- The moving rod of a ring-shaped clamp cylinder: it slides on a spindle and pushes four wedge carriers forward.
- Datum: its rear end, z forward.
- Piston: takes the rear end in a recess 420 diameter and 25 deep; twelve M10 screws on a 390 circle.
- Gland: its seals and wiper, for a 420 rod, touch the outside between z 37 and 217 over the 115 mm stroke.
- Two bearing bushes inside, 359.6 outside and 200 long. One backs the wedge carriers; grease enters between the bushes through four M8 fittings.
- Wedge carriers: steel, at 0, 90, 180 and 270 degrees, 80 wide, from z 253 to 462. Their flat feet lie 206 from the axis.
- Load: 386 kN forward, 175 kN back; 182 kN inward at each carrier. Oil at 50 bar.
- Hot scale near the front. 6 a year.

The sleeve is rod, bearing housing and carrier in one. S355 tube welds well to the carriers and is strong enough: 386 kN on 36,900 mm² is 10 MPa. It is sawn, turned and bored on a lathe, then the flats are milled. Grinding, honing and hard chrome follow the welding, which would otherwise distort the fits.

The outside is 419.8 and the bore 359.5, a 0.1 press fit for the bushes. The 30 mm wall leaves 10 mm either side of the M10 threads in the rear end, but only 6 outside them at the face itself, where the ramp cuts in. Pulling back, each screw carries 175 / 12 = 15 kN.

A length of 470 holds the two bushes with 20 mm between them for grease, the front one under the carriers. Flats 206 from the axis come out 80.5 wide, just enough for the 80 mm feet. They start at z 243, so the wiper, which reaches 217, never meets them. The grease holes sit at z 260, between the carriers. A 30 degree ramp at the rear end leads it through the seals.

The part in build123d (millimetres):

```python
"""Sleeve. The clamp cylinder's rod, hard-chromed."""

import math
from build123d import *

BIG_RUN = 0.2
EDGE = 1
RAMP = 4
RAMP_ANGLE = 30


def circle(radius, count, start=0):
    turns = [math.radians(start + 360 * k / count) for k in range(count)]
    return [(radius * math.cos(a), radius * math.sin(a)) for a in turns]


OIL_WAY = 6
SLEEVE_D, SLEEVE_BORE, SLEEVE_L, SLEEVE_FLAT = 420, 359.5, 470, 206
SLEEVE_BUSH_L, SLEEVE_BUSH_GAP, SLEEVE_PORT_AT = 200, 20, 40  # the front bush backs the wedge carriers, here called horns; grease enters between the two
WEDGE_AT = (265, 368)
WEDGE_SLOPE = 28
WEDGE_L = 236
WEDGE_T = 25
HORN_T = 80
PISTON_HOLES = circle(195, 12, 15)


def facing(origin, normal, x_dir):
    return Plane(origin, x_dir=x_dir, z_dir=normal)


def radial(angle, radius, z):
    """A tangent plane on a round piece."""
    a = math.radians(angle)
    return facing((radius * math.cos(a), radius * math.sin(a), z), (math.cos(a), math.sin(a), 0), (0, 0, 1))


def spokes(count, radius, z, start=0):
    return [radial(start + 360 * k / count, radius, z) for k in range(count)]


def drilled(planes, points, d, depth):
    """Plain or tapped holes; a thread is drawn at its major diameter."""
    with Locations(*(planes if isinstance(planes, list) else [planes])), Locations(*points):
        Hole(d / 2, depth)


def section(*corners):
    """Half section of a round piece from (radius, height) corners; a third number chamfers that corner."""
    with BuildSketch(Plane.XZ) as half:
        Polygon(*[corner[:2] for corner in corners], align=None)
        for r, z, size in (corner for corner in corners if len(corner) == 3):
            chamfer(half.vertices().sort_by_distance((r, z, 0))[0], size)
    return half.sketch


def ramp(d, z, deeper, side=1):
    """The lead-in at height z of the round face of diameter d; deeper is negative on a shaft, side where the face lies below."""
    length = abs(deeper) / math.tan(math.radians(RAMP_ANGLE))
    revolve(section((d / 2, z), (d / 2 + deeper, z), (d / 2, z + side * length)), Axis.Z, mode=Mode.SUBTRACT)


WEDGE = Pos(*WEDGE_AT) * Rot(0, 0, -WEDGE_SLOPE) * Rot(-90, 0, 0)  # the wedge's sliding face; here x runs forward from the rear end, y outward from the axis
WEDGE_ENDS = [(WEDGE * Pos(s, 0, -WEDGE_T)).position for s in (0, WEDGE_L)]
FLAT_START = round(WEDGE_ENDS[0].X - 10)
SLEEVE_PORTS = spokes(4, SLEEVE_D / 2, SLEEVE_L - SLEEVE_BUSH_L - SLEEVE_BUSH_GAP / 2, SLEEVE_PORT_AT)

bore, r = SLEEVE_BORE / 2, (SLEEVE_D - BIG_RUN) / 2
with BuildPart() as sleeve:
    revolve(section((bore, 0, EDGE), (r, 0), (r, SLEEVE_L), (bore, SLEEVE_L, EDGE)), Axis.Z)
    ramp(2 * r, 0, -RAMP)
    with Locations(*spokes(4, SLEEVE_FLAT, FLAT_START)):
        Box(SLEEVE_L, 2 * HORN_T, 20, align=(Align.MIN, Align.CENTER, Align.MIN), mode=Mode.SUBTRACT)
    drilled(Plane.XY, PISTON_HOLES, 10, 30)
    drilled(SLEEVE_PORTS, [(0, 0)], 8, 18)
    drilled(SLEEVE_PORTS, [(0, 0)], OIL_WAY, r - bore + 1)

result = sleeve.part
```
